Right-hand plate of a rover's tail. It carries the rear bogie's pivot plate and one side of a radar dummy. Measure back from the rear bulkhead and up from the floor's top.

- Bulkhead: a 10.6 x 30.6 mm slot at height 106, 5.5 mm holes at 39 and 174.
- Pivot plate: butts on the inner face from 119 to 139 mm back, with M8 threads at heights 11, 45 and 79 and 6 mm dowels at 28 and 62.
- Floor: 4.5 mm holes at 25 and 115 mm back.
- Deck: lies over the plate's front part, with its underside at height 212, and ends 62 mm back.
- Radar dummy: from 294 to 477 mm back, top at 239; its underside rises from 92 to 121. Sheet covers screw to the plate's edges with M4.
- The bogie's beam swings below: keep clear under 150 mm height between 150 and 290 mm back.

A wedged wheel pushes or pulls the plate lengthwise with up to 1.3 kN. Sand and dust; weight counts. Two a year.

One flat piece can reach from the bulkhead over the beam to the radar, so I cut it by laser from 10 mm 6061-T6 and drill its edge holes in a jig. A laser is too coarse for the two dowel holes, so these are drilled and reamed to 6.02 mm.

The front part stands on the floor. A tab enters the bulkhead's slot, and two M5 threads take the pull. It comes in at about 45 mm height, almost level with the lower thread, which takes nearly all of it: about 1.2 kN, well within what an M5 thread in this plate holds. Three 9 mm holes and two dowel holes meet the pivot plate; the dowels locate it and the M8 screws clamp.

Over the beam the plate becomes an arm with its lower edge at 174 mm, 24 mm above the room that must stay free. Radii of 20 and 40 mm ease the corners there.

The arm and the radar end carry little, so a pocket 7.5 mm deep thins them to a 2.5 mm skin and saves 0.4 kg. It is cut from the inner face, which leaves the outside smooth. A 15 mm rim stays for the covers' M4 threads, whose drilled holes run 12 mm deep. A 50 x 160 mm window lightens the front part.

CAD program (CadQuery, mm):

```python
"""Tail plate, drawn flat: x forward, y up, z outward from the inner face.

The brief's datum, the bulkhead's rear face and the floor's top, lies at x = -275, y = 176.
"""

import math
import cadquery as cq


def sin(a): return math.sin(math.radians(a))


def cos(a): return math.cos(math.radians(a))


def tan(a): return math.tan(math.radians(a))


TRACK = 1200
CROSS_X = -495
KNEE_Z, VEE = 260, 6  # height of the deployment axes; rise of every bogie arm
PITCH = {2: 0.4, 3: 0.5, 4: 0.7, 5: 0.8, 6: 1.0, 8: 1.25, 10: 1.5}
CLEAR = {2: 2.4, 3: 3.4, 4: 4.5, 5: 5.5, 6: 6.6, 8: 9.0}
ACT_L = 104
KNEE_PIN = 6
CHEEK_Y = 57
CHEEK_T = 12
KNEE_Y = CHEEK_Y + CHEEK_T
BEAM_W = 40
BEAM_Y = TRACK / 2 - KNEE_Y - ACT_L - BEAM_W / 2
REAR_PIVOT_Z = KNEE_Z - (BEAM_Y - BEAM_W / 2) * tan(VEE)
DRUM_L = 80
PEDESTAL_L = 29
FLANGE_T = 11
DRUM_Z = PEDESTAL_L + FLANGE_T + 1
PLATE = 10
EDGE_TAP = 12
TAB_H = 30
TAIL_X = CROSS_X + DRUM_Z + DRUM_L / 2
FLOOR_Z, DECK_Z, SILL = 176, 388, 48  # top of the floor, underside of the deck, plate above a pivot
REAR_SILL_Z = REAR_PIVOT_Z + SILL
REAR_WALL_X = -270
DECK_REAR = -337
TAIL_TOP = 415
TALL_JOINT = (282, 215, 350)  # heights of the tab, then the screws
REAR_T = 20
REAR_BOLTS = (187, 221, 255)
REAR_DOWELS = (204, 238)
DOWEL_FIT = 0.02
REAR_PLATE_X = TAIL_X + REAR_T / 2
RADAR_FRONT = -569
RADAR_REAR = -752
RADAR_Z = 268
RADAR_SLOPE = 9
RADAR_REAR_Z = RADAR_Z + (RADAR_FRONT - RADAR_REAR) * tan(RADAR_SLOPE)
TAIL_OUTLINE = [(REAR_WALL_X - PLATE / 2, FLOOR_Z), (REAR_WALL_X - PLATE / 2, DECK_Z), (DECK_REAR - 6, DECK_Z, 5), (DECK_REAR - 20, TAIL_TOP, 8),
                (RADAR_REAR, TAIL_TOP), (RADAR_REAR, RADAR_REAR_Z, 4), (RADAR_FRONT, RADAR_Z, 4), (RADAR_FRONT, 350, 20), (-375, 350, 40),
                (-375, REAR_SILL_Z, 20), (TAIL_X - PLATE, REAR_SILL_Z, 6), (TAIL_X - PLATE, FLOOR_Z)]
TAIL_WINDOW = [(-355, 200, 15), (-305, 200, 15), (-305, 360, 15), (-355, 360, 15)]
SKIN, RIM = 2.5, 15  # what a pocket in a plate's inner face leaves
TAIL_POCKET = [(RADAR_REAR + RIM, RADAR_REAR_Z + RIM, 10), (RADAR_FRONT - RIM, RADAR_Z + RIM + 4, 10), (RADAR_FRONT - RIM, 350 + RIM, 10), (-430, 350 + RIM, 10),
               (-430, TAIL_TOP - RIM, 10), (RADAR_REAR + RIM, TAIL_TOP - RIM, 10)]
TAIL_FEET = (-390, -300)


def outline(corners):
    """The closed wire round corners (x, y) or (x, y, radius)."""
    spots = [cq.Vector(c[0], c[1]) for c in corners]
    path = cq.Workplane("XY")
    for k, corner in enumerate(corners):
        spot = spots[k]
        back = (spots[k - 1] - spot).normalized()
        on = (spots[(k + 1) % len(spots)] - spot).normalized()
        r = corner[2] if len(corner) > 2 else 0
        half = back.getAngle(on) / 2
        reach = r / math.tan(half)
        start = spot + back * reach
        path = path.lineTo(start.x, start.y) if k else path.moveTo(start.x, start.y)
        if r:
            middle = spot + (back + on).normalized() * (r / math.sin(half) - r)
            end = spot + on * reach
            path = path.threePointArc((middle.x, middle.y), (end.x, end.y))
    return path.close()


PX = (1, 0, 0)
NX = (-1, 0, 0)
PY = (0, 1, 0)
NY = (0, -1, 0)


def drilled(body, d, depth, point, out):
    drill = cq.Workplane(cq.Plane(origin=point, normal=out)).circle(d / 2).extrude(-depth)
    return body.cut(drill)


def tapped(body, d, depth, point, out):
    body = drilled(body, d, depth, point, out)
    return drilled(body, d - PITCH[d], depth + 3 * PITCH[d], point, out)


def edge_holes(body, d, out, points, thickness=PLATE, depth=EDGE_TAP):
    for x, y in points:
        body = tapped(body, d, depth, (x, y, thickness / 2), out)
    return body


RADAR_DOWN = (-sin(RADAR_SLOPE), -cos(RADAR_SLOPE), 0)
RADAR_FEET = [(RADAR_FRONT - run, RADAR_Z + run * tan(RADAR_SLOPE)) for run in (25, 158)]
RADAR_BACK, RADAR_TOP = (RADAR_REAR, 385), [(RADAR_REAR + 25, TAIL_TOP), (RADAR_FRONT - 25, TAIL_TOP)]

front = REAR_WALL_X - PLATE / 2
tab = cq.Workplane("XY", origin=(front, TALL_JOINT[0], 0)).rect(2 * (PLATE - 0.5), TAB_H).extrude(PLATE)
plate = (
    outline(TAIL_OUTLINE).extrude(PLATE)
    .cut(outline(TAIL_WINDOW).extrude(PLATE))
    .union(tab)
)
for d, heights in (CLEAR[8], REAR_BOLTS), (KNEE_PIN + DOWEL_FIT, REAR_DOWELS):
    plate = plate.cut(
        cq.Workplane("XY").pushPoints([(REAR_PLATE_X, z) for z in heights]).circle(d / 2).extrude(PLATE)
    )
plate = plate.cut(outline(TAIL_POCKET).extrude(PLATE - SKIN))
plate = edge_holes(plate, 5, PX, [(front, z) for z in TALL_JOINT[1:]])
plate = edge_holes(plate, 4, NY, [(x, FLOOR_Z) for x in TAIL_FEET], depth=10)
for out, spots in (RADAR_DOWN, RADAR_FEET), (NX, [RADAR_BACK]), (PY, RADAR_TOP):
    plate = edge_holes(plate, 4, out, spots, depth=10)

result = plate
```
